Where the cable conduit enters the elbow of an industrial arm, its gland needs a firm seat that can be fitted after the cables are through. The housing offers a round boss 90 mm across with a 68 mm opening, and four M3 threaded holes at quarter turns on an 80 mm circle. The gland has an M50 thread 20 mm long, a 59 mm collar outside, and a locknut 6 mm thick and 62 mm across its corners. As the elbow swings through 185 degrees the conduit tugs and bends at the gland. Dusty indoor air; 600 a year.

The locknut passes the 68 mm opening with 3 mm to spare all round, so gland, plate and nut can be put together first and screwed on as one. That makes the part a plain disc: 90 mm outside to match the boss, with a 50.5 mm hole for the gland.

I make it 7 mm thick, to stay stiff when the conduit tugs. The gland's thread still reaches through plate and nut with 7 mm left over. The four M3 screws are countersunk. Their heads lie flush and stay 7 mm clear of the gland's collar, so a spanner can turn it.

A disc with one bore is lathe work. It is turned from 6061 bar, its edges are chamfered, and it is drilled in a jig and painted.

CAD program (build123d, mm):

```python
"""Conduit plate."""

import math
from dataclasses import dataclass, replace
from functools import cache
from build123d import *

PITCH = {3: 0.5, 4: 0.7, 5: 0.8, 6: 1, 8: 1.25, 10: 1.5, 12: 1.75, 16: 2}
TAP_DRILL = {3: 2.5, 4: 3.3, 5: 4.2, 6: 5, 8: 6.8, 10: 8.5, 12: 10.2, 16: 14}
CLEARANCE = {3: 3.4, 4: 4.5, 5: 5.5, 6: 6.6, 8: 9, 10: 11, 12: 13.5}
CAP_HEAD = {3: 5.5, 4: 7, 5: 8.5, 6: 10, 8: 13, 10: 16, 12: 18}  # ISO 4762
COUNTERBORE = {3: 6.5, 4: 8, 5: 9.5, 6: 11, 8: 14.5, 10: 18, 12: 20}
HEX_KEY = {3: 2.5, 4: 3, 5: 4, 6: 5, 8: 6, 10: 8, 12: 10}
SUNK_HEAD = 2.24  # ISO 10642, times the thread
WAYS = {"+X": (1, 0, 0), "-X": (-1, 0, 0), "+Y": (0, 1, 0), "-Y": (0, -1, 0), "+Z": (0, 0, 1), "-Z": (0, 0, -1)}


def facing(way, x=0, y=0, z=0):
    """The plane through a point that looks along a way."""
    return Plane((x, y, z), x_dir=(0, 1, 0) if "X" in way else (1, 0, 0), z_dir=WAYS[way])


def polar(radius, angle):
    return radius * math.cos(math.radians(angle)), radius * math.sin(math.radians(angle))


def circle(count, diameter, start=0):
    return [polar(diameter / 2, start + 360 * k / count) for k in range(count)]


def chamfered(profile):
    """(diameter, height) points; a third number breaks that corner by so much."""
    points = []
    for k, (d, z, *size) in enumerate(profile):
        if not size:
            points.append((d, z))
        for other in (profile[k - 1], profile[(k + 1) % len(profile)]) if size else ():
            share = size[0] / math.hypot((other[0] - d) / 2, other[1] - z)
            points.append((d + (other[0] - d) * share, z + (other[1] - z) * share))
    return points


def turned(profile, plane=Plane.XY):
    """A closed profile of (diameter, height) revolved about the plane's normal."""
    with BuildPart() as part:
        with BuildSketch(Plane.XZ):
            Polygon(*[(d / 2, z) for d, z in chamfered(profile)], align=None)
        revolve(axis=Axis.Z)
    return plane.location * part.part


def rod(plane, diameter, start, end):
    return Solid.make_cylinder(diameter / 2, abs(end - start), plane.offset(min(start, end)))


def outline(*points):
    """A polygon; a third number rounds that corner."""
    with BuildSketch() as sketch:
        Polygon(*[p[:2] for p in points], align=None)
        for x, y, radius in (p for p in points if len(p) == 3):
            fillet(sketch.vertices().sort_by_distance((x, y, 0))[0], radius)
    face = sketch.face()
    return face if face.normal_at().Z > 0 else -face


def prism(face, plane, start, end):
    return Solid.extrude(plane.offset(start) * face, plane.z_dir * (end - start))


def around(solid, plane, points):
    return [plane.location * Pos(*point) * solid for point in points]


@dataclass(frozen=True)
class Tapped:
    """Tapped holes; wall is the thickness that they go right through, if they do."""
    face: Plane
    points: list
    d: int
    thread: float
    wall: float = 0

    @property
    def drilled(self):
        return self.thread + 2 * PITCH[self.d]

    def rooms(self):
        if self.wall:
            return around(rod(Plane.XY, self.d, -self.wall, 0), self.face, self.points)
        core = TAP_DRILL[self.d]
        hole = turned([(0, 0), (self.d, 0), (self.d, -self.thread), (core, -self.thread), (core, -self.drilled), (0, -self.drilled - 0.18 * core)])
        return around(hole, self.face, self.points)

    def threads(self):
        ends = lambda point: [list(self.face.from_local_coords((*point, -z))) for z in (0, self.wall or self.thread)]
        return [{"male": False, "d": self.d, "pitch": PITCH[self.d], "from": a, "to": b} for a, b in map(ends, self.points)]


@dataclass(frozen=True)
class Screws:
    """A set of screws. The seat lies under their heads (level with sunk heads), grip above the tapped piece."""
    name: str
    seat: Plane
    points: list
    d: int
    length: int
    grip: float
    kind: str = "ISO4762"
    wall: float = 0
    lock: str = ""

    @property
    def tapped(self):
        return Tapped(self.seat.offset(-self.grip), self.points, self.d, self.length - self.grip + 1.6 * PITCH[self.d], self.wall)

    @property
    def places(self):
        return [self.seat.from_local_coords((*point, 0)) for point in self.points]

    def seen_from(self, plane):
        return replace(self, seat=Plane(plane.location.inverse() * self.seat.location))

    def passages(self, sunk=0):
        """Clearance holes, with counterbores so deep."""
        bore, head = CLEARANCE[self.d], SUNK_HEAD * self.d
        if self.kind == "ISO10642":
            mouth = [(0, 0), (head, 0), (bore, (bore - head) / 2)]
        else:
            mouth = [(0, sunk), (COUNTERBORE[self.d], sunk), (COUNTERBORE[self.d], 0), (bore, 0)] if sunk else [(0, 0), (bore, 0)]
        return around(turned([*mouth, (bore, -self.grip), (0, -self.grip)]), self.seat, self.points)

    def copies(self, link=Pos()):
        return [link * copy for copy in around(make_screw(self.kind, self.d, self.length), self.seat, self.points)]


GLAND_HOLE = 50.5
PORT = facing("-Y", -80, -73, 165)
PORT_D = 90
PORT_PLATE = 7
PORT_SCREWS = Screws("Conduit plate screw", PORT.offset(PORT_PLATE), circle(4, 80), 3, 12, PORT_PLATE, "ISO10642")


def revolved(outside, bore):
    return turned([*outside, *bore[::-1]])


def conduit_plate_profile():
    return [(PORT_D, 0), (PORT_D, PORT_PLATE, 0.8)], [(GLAND_HOLE, 0, 0.5), (GLAND_HOLE, PORT_PLATE, 0.5)]


def hexagon(across):
    return outline(*circle(6, across / math.cos(math.pi / 6)))


@cache
def make_screw(kind, d, length):
    tip = [(d, -length, min(0.12 * d, 0.6)), (0, -length)]
    head, top, key = {
        "ISO4762": ([(0, d), (CAP_HEAD[d], d, 0.1 * d), (CAP_HEAD[d], 0), (d, 0)], d, HEX_KEY[d]),
        "ISO7380": ([(0, 0.55 * d), (d, 0.55 * d), (1.6 * d, 0.32 * d), (1.9 * d, 0.08 * d), (1.9 * d, 0), (d, 0)], 0.55 * d, 0.62 * d),
        "ISO10642": ([(0, 0), (SUNK_HEAD * d, 0), (d, (1 - SUNK_HEAD) * d / 2)], 0, 0.62 * d),
        "ISO4026": ([(0, 0), (d, 0)], 0, d / 2)}[kind]
    with BuildPart() as screw:
        add(turned(head + tip))
        add(prism(hexagon(key), Plane.XY, top - (0.55 if kind == "ISO4762" else 0.4) * d, top), mode=Mode.SUBTRACT)
    return screw.part


with BuildPart() as plate:
    add(revolved(*conduit_plate_profile()))
    add(PORT_SCREWS.seen_from(PORT).passages(), mode=Mode.SUBTRACT)

result = plate.part
```
